In a caster's swivel, a fixed upper race must pass the load from a ring of loose balls to the mounting plate and shield them from grit. Take as datum the flat top of a central boss, 15.5 mm across, that presses on the race's underside: 25 balls of 4.5 mm run on a 37 mm circle with centres 2.875 mm below it, and need 0.025 mm of play above them. The fork turning underneath has a shoulder 4.95 mm below the datum, rounded at 3 mm into a 43 mm skirt. Above, the plate offers a flat 33 mm across, and a 10 mm rivet clamps the stack; deck screws leave 58 mm of width. The worst ball presses with an estimated 260 N. Openings must stay under half a ball. Yearly need: 200,000.

The ball's top, plus its play, puts the track's floor 0.6 mm below the datum. The cap therefore bends down outside its flat middle, to about 0.9 mm below the datum at the ball circle, and the track is coined 0.3 mm back up. Its 2.4 mm radius is a little larger than the ball's 2.25 mm, so it wraps the ball without pinching it.

Outside the track the strip curves down into a rim about 48 mm across. The rim ends 4.5 mm below the datum and leaves a 1.9 mm opening to the fork's rounded shoulder, less than half a ball.

DC01 strip, 2 mm thick, draws to this form in one thickness. A 0.5 mm case at 58 HRC then carries the ball contact; the softer steel below the case is the place to watch in load tests. Zinc plating follows, with a bake because the piece is hardened. The centre hole is 10.2 mm.

The model, in CadQuery:

```python
"""Race cap. Origin: the middle of the top face, 2 mm above the brief's datum."""

from math import cos, radians, sin
import cadquery as cq

TRACK_R, COIN = 2.4, 0.2  # the track is coined in, so that it wraps each ball on both sides; COIN counts up from CAP_STEP, and the strip lies 0.13 lower there
CAP_D, CAP_H = 48, 6.5
CAP_TOP_D, CAP_STEP, CAP_SLOPE, CREASE_R, RIM_SLOPE = 32.5, 0.8, 40, 1, 10  # the raised middle, and the crease round it
CAP_T = 2
BEND_R = 3
SKIRT_D = 43
PIN_D = 10
PIN_PLAY = 0.2
UPPER_R = SKIRT_D / 2 - BEND_R
CREASE_AT = CAP_TOP_D / 2 + (BEND_R + CREASE_R) * sin(radians(CAP_SLOPE)) - CREASE_R * sin(radians(RIM_SLOPE))
CAP_FACE = [CAP_TOP_D / 2, (BEND_R, -CAP_SLOPE), (CREASE_R, CAP_SLOPE - RIM_SLOPE),
            ((CAP_D / 2 - CREASE_AT) / (1 - sin(radians(RIM_SLOPE))), RIM_SLOPE - 90)]


def round_form(face, under, depth):
    """The solid below a round pressing's top face (under = 0) or its underside (under = thickness)."""
    profile = cq.Workplane("XZ").moveTo(0, -under).lineTo(face[0], -under)
    heading = 0
    for radius, turn in face[1:]:
        side = 1 if turn > 0 else -1
        r = side * radius + under
        a, b = radians(heading), radians(heading + turn)
        profile = profile.tangentArcPoint((r * (sin(b) - sin(a)), r * (cos(a) - cos(b))))
        heading += turn
    return profile.vLineTo(-depth).hLineTo(0).close().revolve(360, (0, 0), (0, 1))


def coined_track(radius, z, way):
    """The ring that coins a ball track into a face at z, upward (way = 1) or downward (way = -1)."""
    return (
        cq.Workplane("XZ")
        .moveTo(radius, z + way * (COIN - TRACK_R))
        .circle(TRACK_R)
        .revolve(360, (0, 0), (0, 1))
    )


cap = (
    round_form(CAP_FACE, 0, 2 * CAP_H)
    .cut(round_form(CAP_FACE, CAP_T, 2 * CAP_H))
    .intersect(cq.Workplane("XY").circle(CAP_D).extrude(CAP_H, both=True))
    .cut(coined_track(UPPER_R, -CAP_STEP - CAP_T, 1))
    .faces(">Z").workplane(origin=(0, 0, 0))
    .hole(PIN_D + PIN_PLAY)
)

result = cap
```
